- Finger knob of a quarter-turn latch; two of them hold the battery hatch of a bait boat. 40,000 a year.
- Datum: top face of the hatch's ear, on the latch axis. The ear is 3 mm thick, with a hole of 5.3 mm. Around the hole a quarter-circle pocket of 3.8 mm radius, cut right through the ear, limits the turn to 90 degrees.
- Below the ear comes soft foam with a 4.5 mm hole, which should seal on the shaft.
- A separate cam bears under the deck, its top face 8.7 mm below the datum. Its socket is 2.4 mm deep, 4.9 mm across, with flats 3.7 mm apart. One 2.2 x 9.5 mm thread-forming screw holds it from below.
- Pull along the axis 15 N; turning torque up to 0.1 N m, by cold, wet fingers.
- Rain, grit, sun.

Wet fingers set the head. At 12.5 mm across, 0.1 N m takes 8 N from each of two fingertips, and 14 shallow flutes round the brim keep them from slipping. Below the brim it narrows to a neck of 8.4 mm.

The stem goes through ear and foam, 5 mm across and slightly tapered. That leaves 0.15 mm of play all round in the ear and stretches the 4.5 mm foam hole into a seal. A key 1.6 mm wide, only as long as the ear is thick, swings in the pocket and meets its ends. The last 2.4 mm has two flats that drive the cam.

Acetal slides on ABS without grease and takes a thread-forming screw. Sun turns plain acetal brittle, so it must be a black, UV-stabilised grade. The screw hole runs 15.7 mm up from the tip, well into the head. At 1.6 mm across it cores out little of the thick middle there: 5.5 mm of solid acetal stays round it at the brim, so the top may sink a little as it cools. The mould parts at the brim, the widest line, so head and stem draw opposite ways.

The part in CadQuery (millimetres):

```python
"""Latch knob. z runs up the latch's axis; z = 0 lies 1.3 below the top face of the ear."""

import math
import cadquery as cq

WALL = 2.2
FINE_PILOT = 1.7
PIN_DRAFT = 0.55  # of the deep screw holes
HATCH_T = 3
HATCH_UNDER = -1.7
SEAT_DEPTH = 5.2
KNOB_D = 12.5
KNOB_H = 7
KNOB_NECK_D = 8.4
KNOB_NECK_H = 1.8
KNOB_BAND, KNOB_FLUTES, FLUTE_D, FLUTE_DEEP = 2, 14, 1.5, 0.5  # grip for wet fingers
STEM_D = 5
STEM_TAPER = 0.1
STEM_FLATS = 3.8
STEM_KEY = 1.6
STEM_KEY_R = 3.6
CAM_SOCKET = 2.4
CAM_TOP = -SEAT_DEPTH - WALL

HATCH_TOP = HATCH_UNDER + HATCH_T
STEM_END, KNOB_BRIM = CAM_TOP - CAM_SOCKET, HATCH_TOP + KNOB_NECK_H + 0.4 + KNOB_BAND


def stem(grow, length):
    """The flatted end of the stem, from CAM_TOP down."""
    plane = cq.Workplane("XY", origin=(0, 0, CAM_TOP))
    flats = plane.rect(STEM_FLATS + 2 * grow, 2 * STEM_D).extrude(-length)
    return plane.circle(STEM_D / 2 + grow).extrude(-length).intersect(flats)


seat, brim = HATCH_TOP + 0.05, KNOB_BRIM
top = HATCH_TOP + KNOB_H

# the domed top is level at the axis and ends at the brim
rise = top - brim
dome_r = ((KNOB_D / 2) ** 2 + rise**2) / (2 * rise)
half = math.asin(KNOB_D / 2 / dome_r) / 2
dome_mid = (dome_r * math.sin(half), top - dome_r * (1 - math.cos(half)))

knob = (
    cq.Workplane("XZ")
    .moveTo(0, top)
    .lineTo(0, CAM_TOP)
    .lineTo(STEM_D / 2 - STEM_TAPER, CAM_TOP)
    .lineTo(STEM_D / 2, seat)
    .lineTo(KNOB_NECK_D / 2 - 0.2, seat)
    .lineTo(KNOB_NECK_D / 2, HATCH_TOP + KNOB_NECK_H)
    .lineTo(KNOB_D / 2 - 0.05, brim - KNOB_BAND)
    .lineTo(KNOB_D / 2, brim)
    .threePointArc(dome_mid, (0, top))
    .close()
    .revolve(360, (0, 0, 0), (0, 1, 0))
)

flutes = (
    cq.Workplane("XY", origin=(0, 0, seat))
    .polarArray((KNOB_D + FLUTE_D) / 2 - FLUTE_DEEP, 180 / KNOB_FLUTES, 360, KNOB_FLUTES)
    .circle(FLUTE_D / 2)
    .extrude(KNOB_H)
)
key = (
    cq.Workplane("XY", origin=(0, STEM_KEY_R / 2, seat))
    .rect(STEM_KEY, STEM_KEY_R)
    .extrude(-HATCH_T)
)

# screw hole, widening toward the stem's end
pilot_r = (FINE_PILOT - 0.15) / 2
pilot_long = top - 2.4 - STEM_END
pilot_wide = pilot_r + pilot_long * math.tan(math.radians(PIN_DRAFT))
pilot = cq.Workplane(
    obj=cq.Solid.makeCone(pilot_wide, pilot_r, pilot_long, cq.Vector(0, 0, STEM_END), cq.Vector(0, 0, 1))
)

result = knob.cut(flutes).union(key).union(stem(-STEM_TAPER, CAM_SOCKET)).cut(pilot)
```
